At the back of a robot's base, a 3 mm steel plate with the cable sockets closes an opening in a casting, and this part keeps coolant out of that joint to IP65. The plate is 156 by 180 mm with 6 mm corners. The opening is 116 by 140 mm with 12 mm corners, on the same centre. Four M6 screws, 68 mm sideways and 80 mm up or down from that centre, are all that press the plate down. Their threads run right through the casting's wall into the space that must stay dry. It is taken off now and then for service. Fifty a year are wanted.

With up to 160 mm between screws, a 3 mm plate bows before it can squeeze solid rubber, and the joint would leak midway. Closed-cell foam closes under far less pressure. I take 2 mm sheet and let the screws press it to 1.4 mm, which also takes up small unevenness in plate and casting. Nothing stops the screws there, though, and an M6 tightened as usual would crush the foam at the corners. So once the plate touches the foam all round, each screw is turned only 0.6 mm further, which is 0.6 of a turn at 1 mm pitch, and medium-strength thread locker holds it there.

The outline follows the plate and the window follows the opening, which leaves a strip 20 mm wide all round. The screws pass through the middle of that strip in 6.6 mm holes, so there is foam on both sides of each. The foam doesn't close the threads: coolant that creeps under a head could follow them into the base. The thread locker must therefore fill each thread all round, and be put on afresh whenever the plate has been off. The piece is flat and simply cut from sheet. A moulded seal would need a tool and a groove in the casting.

CAD program (CadQuery, mm):

```python
"""Connector gasket."""

import cadquery as cq

CLEARANCE = {3: 3.4, 4: 4.5, 5: 5.5, 6: 6.6, 8: 9, 10: 11, 12: 13.5, 16: 17.5}


def corners(u, v, about=(0, 0)):
    return [(about[0] + a * u, about[1] + b * v) for a, b in ((1, 1), (-1, 1), (-1, -1), (1, -1))]


CONNECTOR_PLATE, CONNECTOR_WINDOW, CONNECTOR_SCREWS = (156, 180), (116, 140, 12), corners(68, 80)
LID_R = 6
FOAM_T = 2


def rounded_plate(length, width, radius, thickness):
    return cq.Workplane("XY").rect(length, width).extrude(thickness).edges("|Z").fillet(radius)


thickness = FOAM_T

result = (
    rounded_plate(*CONNECTOR_PLATE, LID_R, thickness)
    .cut(rounded_plate(*CONNECTOR_WINDOW, thickness))
    .cut(cq.Workplane("XY").pushPoints(CONNECTOR_SCREWS).circle(CLEARANCE[6] / 2).extrude(thickness))
)
```
